Seal the joint between a transformer tank and its bolted cover. The tank's mouth is 814 × 440 mm, with a flat flange 50 mm wide all round. Thirty bolts pass through 12 mm holes on a rectangle of 874 × 500 mm, centred on the mouth, with one at each corner. Stop bars along the flange's outer edge, 6 mm high and 6 mm wide, halt the cover, so the gap for the seal is always 6 mm. Both faces are painted steel.

Inside is mineral oil, which touches the seal for good. Just under the cover its pressure runs from -0.20 bar at -25 °C to about 0.19 bar at 102 °C. Neither oil may leave nor air and water enter. The seal must stay in place while a heavy cover is lowered onto it. We build 1,000 transformers a year, with one such joint each.

The stops fix the gap at 6 mm, which makes the squeeze a matter of free thickness. I take 8 mm: 2 / 8 is 25%, and the bolts cannot crush it further. The material is nitrile rubber, which withstands mineral oil.

It is a plain ring, 828 × 454 mm inside and 14 mm wide, lying wholly inside the bolts. No bolt hole pierces it, so none can leak.

Rubber keeps its volume. Squeezed to 6 mm, the 14 mm strip spreads to 14 × 8 / 6 = 18.7 mm, or 2.3 mm to each side. It starts 3 mm from the bolt holes and 7 mm from the mouth, and so reaches neither. The pressure pushes it outward with only 0.019 × 6 = 0.11 N per mm.

The corners are rounded, 6 mm inside and 20 outside, which keeps the width even. Die-cutting it in one piece from sheet avoids joints. Rubber cement holds it on the flange while the cover comes down.

The part in OpenSCAD (millimetres):

```openscad
// Cover gasket. At its free thickness; the stops squeeze it by a quarter.

$fn = 96;

TANK_L = 824;
TANK_W = 450;
RIM_T = 5;
RIM_X = TANK_L / 2 - RIM_T;  // the tank's mouth
RIM_Y = TANK_W / 2 - RIM_T;
GASKET_W = 14;
GASKET_T = 8;
GASKET_OUT = 7;  // it lies close inside the bolts, so far out from the mouth

x = RIM_X + GASKET_OUT;
y = RIM_Y + GASKET_OUT;
corner = 6;

module rounded_rectangle(length, width, r) {
    offset(r = r)
        square([length - 2 * r, width - 2 * r], center = true);
}

linear_extrude(height = GASKET_T, center = true)
    difference() {
        rounded_rectangle(2 * (x + GASKET_W), 2 * (y + GASKET_W), corner + GASKET_W);
        rounded_rectangle(2 * x, 2 * y, corner);
    }
```
